- Carries and turns the bristle segments of a roller brush.
- Segments: eleven, each 100 mm long and 230 g, with a 25 mm square bore. They slide on from one end. A spring 12 mm long closes the stack.
- Ends: a shaft plugs 40 mm into each end and is made to suit. A 5 mm cross pin, 15 mm from the end, secures it. The shafts' bearings are 1,146 mm apart.
- Torque: 2 N m at 450 rpm, 5 N m peak, from one end. Bristle radius 65 mm.
- Sag under its own weight and the segments: at most 1 mm, so that the bristles press evenly.
- Wet, with dirt and sun.
- 300 a year.

The segments' square bore asks for a square bar, which also drives them without keys. A tube does it with little weight: 25 × 25 × 2 mm in 6063-T6, a common extrusion. It is sawn to 1,112 mm, the eleven segments plus the spring, and anodised against the water.

Sag decides the wall. Tube and segments weigh 3.1 kg, or 30 N, and the section's second moment is 16,300 mm⁴. Over 1,146 mm that gives 5 × 30 × 1,146³ / (384 × 69,000 × 16,300) = 0.5 mm, half of what is allowed.

Torque hardly matters: 5 N m makes 2.4 MPa of shear and half a degree of twist from end to end. The only machining is a 5 mm cross hole 15 mm from each end for the shafts' pins.

CAD program (CadQuery, mm):

```python
"""Brush core."""

import cadquery as cq

SIDES = (1, -1)  # the tube's ends, at +z and -z
SEGMENTS, SEGMENT_L = 11, 100
BRUSH_L = SEGMENTS * SEGMENT_L
SPRING_L = 12
CORE_L = BRUSH_L + SPRING_L
CORE_W, CORE_WALL = 25, 2
PIN_D = 5
PIN_AT = 15


tube = (
    cq.Workplane("XY")
    .rect(CORE_W, CORE_W)
    .rect(CORE_W - 2 * CORE_WALL, CORE_W - 2 * CORE_WALL)
    .extrude(CORE_L / 2, both=True)
    .faces(">X")
    .workplane(centerOption="CenterOfMass")
    .pushPoints([(0, s * (CORE_L / 2 - PIN_AT)) for s in SIDES])
    .hole(PIN_D)
)

result = tube
```
